Track tension on a small tank is set by moving an M4 axle bolt along a slot in a sheet-metal flange. Only the bolt head, outside, can be reached. This part keeps the nut and washer in place behind the flange. Datum: the axle's axis and the flange's inner face.

- Flange 2 mm thick; lower edge 11.0 mm below the axis. The plate above it lies 14.0 mm above the axis, with a 2 mm inside bend.
- Washer 9 × 0.8 mm, lying on the flange; locknut 7 mm across flats, 5 mm high. The bolt's tip reaches 7.0 mm inward.
- Travel 8 mm along the flange; fitted from the flange's open end.
- Room: 15 mm inward to a motor; 5 mm outward to the moving track; 17 mm below the axis. A 10 mm round standoff sits outside on the axis.
- It must resist the locknut's turning torque, but carry no bolt clamp.
- 40 pieces a year.

With no spanner behind the flange, the nut's torque must go into the sheet metal. The slider is a 16 mm long block that fills the height between the flange's lower edge and the plate above, with 0.25 mm play, so it slides but cannot turn.

A hook 1.8 mm thick goes under the edge and about 3.2 mm up the outside. It stays 2.8 mm below the standoff and 0.7 mm from the track. The upper corner is cut away for the sheet's bend. The hook is open upward, and plate and edge stop upward movement only. With the bolt out, a plain hook would let the slider drop off the flange, with nut and washer.

So the middle of the hook's lip is a springy finger, 1 mm thick and 10 mm long. Its crest leaves 1.5 mm for the 2 mm sheet, so it bends 0.5 mm and draws the block against the flange with about 0.8 N (PA12 at 1700 MPa, 2.9 mm high, 9 mm from root to crest). At a friction of 0.2 on both faces that holds 0.3 N; slider, nut and washer weigh under 0.05 N. A crest printed 0.3 mm low still holds 0.13 N, and a finger that has relaxed to half its force 0.17 N. The lip's ends stay solid and take the push of the bolt.

The washer sits in a 9.5 mm recess open to the flange, with the hexagon behind it, 7.25 mm across flats. Washer and nut therefore clamp metal directly, and the plastic only stops rotation. The block is 7.55 mm thick and lies on the flange's inner face, which covers the bolt's tip.

Printed PA12 suits the hook, its finger and the blind hexagon, and needs no tool.

CAD program (CadQuery, mm):

```python
"""Axle slider. Hooks round the frame's flange and keeps the axle's washer and nut captive, so that one key from outside sets the track.
z = 0 is the flange's inner face, y points up."""

import math
import cadquery as cq

PITCH = 8
TEETH = 18
GROUSER_H = 4
PITCH_R = PITCH / 2 / math.sin(math.pi / TEETH)
AXLE_Z = PITCH_R + GROUSER_H
FRAME_T = 2
FRAME_BEND_R = 2
FRAME_Z = 43
FRAME_DEPTH = 27
M4_CLEAR = 4.5
SLIDER_L, SLIDER_T, SLIDER_WALL, SLIDER_LIP = 16, 7.8, 1.8, 3.5
FINGER_X = (-5, 1.5, 4, 5)  # root, foot of the ramp, crest and tip
FINGER_T, FINGER_GAP, FINGER_BEND = 1, 0.6, 0.5  # drawn free; the flange bends it outward
NUT_AF, NUT_H, WASHER_D, WASHER_T = 7, 5, 9, 0.8  # ISO 10511 and ISO 7089, M4
LEAD_IN = 0.3
PRINT_PLAY = 0.25

play = PRINT_PLAY
top, edge = FRAME_Z - FRAME_T - AXLE_Z - play, FRAME_Z - FRAME_DEPTH - AXLE_Z - play
bottom, outside = edge - SLIDER_WALL, -FRAME_T - play
section = [(bottom, SLIDER_T), (top, SLIDER_T), (top, play + FRAME_BEND_R), (top - FRAME_BEND_R, play), (edge, play), (edge, outside),
           (edge + SLIDER_LIP, outside), (edge + SLIDER_LIP, outside - SLIDER_WALL), (bottom, outside - SLIDER_WALL)]
slider = (
    cq.Workplane("YZ", origin=(-SLIDER_L / 2, 0, 0))
    .polyline(section).close().extrude(SLIDER_L)
    .faces("|X").edges().chamfer(LEAD_IN)
)

# A springy finger in the lip pinches the flange, so that the slider stays up with the bolt out
root, ramp, crest, tip = FINGER_X
low, high = edge + FINGER_GAP, edge + SLIDER_LIP
window = (
    cq.Workplane("XY", origin=(root, edge, outside - SLIDER_WALL))
    .box(tip + FINGER_GAP - root, high - edge, SLIDER_WALL, centered=False)
)
finger = (
    cq.Workplane("XZ", origin=(0, low, 0))
    .polyline([(root - 1, outside), (ramp, outside), (crest, outside + 2 * play + FINGER_BEND), (tip, outside),
               (tip, outside - FINGER_T), (root - 1, outside - FINGER_T)])
    .close().extrude(low - high)
)
slider = slider.cut(window).union(finger)

washer = cq.Workplane("XY").circle(WASHER_D / 2 + play).extrude(WASHER_T + play)
nut = cq.Workplane("XY").polygon(6, 2 * (NUT_AF + play) / math.sqrt(3)).extrude(WASHER_T + NUT_H + play)
bolt = cq.Workplane("XY").circle(M4_CLEAR / 2).extrude(SLIDER_T)

result = slider.cut(washer).cut(nut).cut(bolt)
```
